Two positive studs of a 48 V battery have to be joined to its breaker by a conductor for 150 A continuous, 300 times a year. From the point midway between the studs' end faces, with x to the right, y back and z up, the studs are at x ±18.5, 12 across and tapped M6; the breaker's body begins at x -42.5 and extends to the right, its top is at z -34.5, and its clamp opens in that left end at y 21.5, z -44, 16 high and 15 deep. The conductor rides on the front panel as that is pushed back into the case, past a wall flange that reaches in to x -38, but only to x -52 between z -71 and -4.

The current has to leave the studs, pass round the breaker's left end and enter it from the side. One piece of 3 mm copper does this without a further joint. It is lasered, bent and tinned, so 300 a year need no press tool.

A 61 × 24 plate lies on both studs. The arm leaves along its lower edge, between z -24 and -9: at the studs' own height it would catch the wall's flange above z -4. At x -47 it turns back, 1.5 mm clear of the breaker and 5 from the cut-back flange.

The drop to the clamp is cut into the flat web, so two parallel right-angle bends are enough. Small notches keep the web's edges out of them. The tongue is 15 wide for the 16 mm clamp and goes 14.5 deep. It and the arm are the narrowest places: 150 / (15 × 3) = 3.3 A/mm².

CAD program (FreeCAD, mm):

```python
"""Positive bridge. Joins the positive studs, and turns round the breaker's left end into its terminal. Origin: between the studs."""

import FreeCAD as App
import Part
from FreeCAD import Vector

CLEAR = {3: 3.4, 4: 4.5, 5: 5.5, 6: 6.6, 8: 9}  # ISO 273 clearance holes
BAR_T = 3
LINK_W = 24
PAIR_X, STUD_PITCH, STUD_Z = 50, 37, 442
STUD_TAIL = 17
TAIL_SCREW = 6
BRIDGE_Y = STUD_TAIL
BRIDGE_TURN_X, BRIDGE_ARM_Z, TONGUE_W, TONGUE_IN, BRIDGE_RELIEF = -97, 418, 15, 14.5, 1  # positive bridge
BREAKER_X = -51.5
BREAKER_L = 82
CLAMP_Z = 398
CLAMP_Y = 38.5


def folded(z, path, width, t, r=None):
    """A bent sheet, width high from z up: a band t wide on the left of path, with inside radius r at each corner."""
    r = r or t
    points = [Vector(x, y, z) for x, y in path]
    ways = [(b - a).normalize() for a, b in zip(points, points[1:])]
    lefts = [Vector(-w.y, w.x, 0) for w in (ways[0], *ways, ways[-1])]
    others = [p + (a + b) * (t / (1 + a.dot(b))) for p, a, b in zip(points, lefts, lefts[1:])]
    outline = Part.makePolygon([*points, *reversed(others), points[0]])
    sheet = Part.Face(outline).extrude(Vector(0, 0, width))
    for p, q, a, b in zip(points[1:], others[1:], ways, ways[1:]):
        inside, outside = (q, p) if a.cross(b).z > 0 else (p, q)
        for corner, radius in ((inside, r), (outside, r + t)):
            middle = corner + Vector(0, 0, width / 2)
            edges = [e for e in sheet.Edges if (e.CenterOfMass - middle).Length < 1e-4]
            sheet = sheet.makeFillet(radius, edges)
    return sheet


turn, back = BRIDGE_TURN_X + PAIR_X, CLAMP_Y + BAR_T / 2 - BRIDGE_Y
tip = BREAKER_X - BREAKER_L / 2 + TONGUE_IN + PAIR_X
arm, low, zone = BRIDGE_ARM_Z - STUD_Z, CLAMP_Z - TONGUE_W / 2 - STUD_Z, 2 * BAR_T
over, under = low + TONGUE_W + BRIDGE_RELIEF, arm - BRIDGE_RELIEF

length = STUD_PITCH + LINK_W
plate = Part.makeBox(length, BAR_T, LINK_W, Vector(-length / 2, 0, -LINK_W / 2))
plate = plate.makeFillet(BAR_T, [e for e in plate.Edges if abs(e.Length - BAR_T) < 1e-4])

upper = folded(arm, [(turn, back / 2), (turn, 0), (0, 0)], TONGUE_W, BAR_T)
lower = folded(low, [(tip, back), (turn, back), (turn, back / 2)], TONGUE_W, BAR_T)

outline = [(0, low), (back - zone, low), (back - zone, over), (back, over + zone), (back, arm + TONGUE_W), (zone, arm + TONGUE_W), (zone, under), (0, under - zone), (0, low)]
web = Part.Face(Part.makePolygon([Vector(turn, y, z) for y, z in outline])).extrude(Vector(BAR_T, 0, 0))

part = plate.multiFuse([upper, lower, web])
for x in (-STUD_PITCH / 2, STUD_PITCH / 2):
    part = part.cut(Part.makeCylinder(CLEAR[TAIL_SCREW] / 2, BAR_T + 2, Vector(x, -1, 0), Vector(0, 1, 0)))

result = part.removeSplitter()
Part.show(result)
```
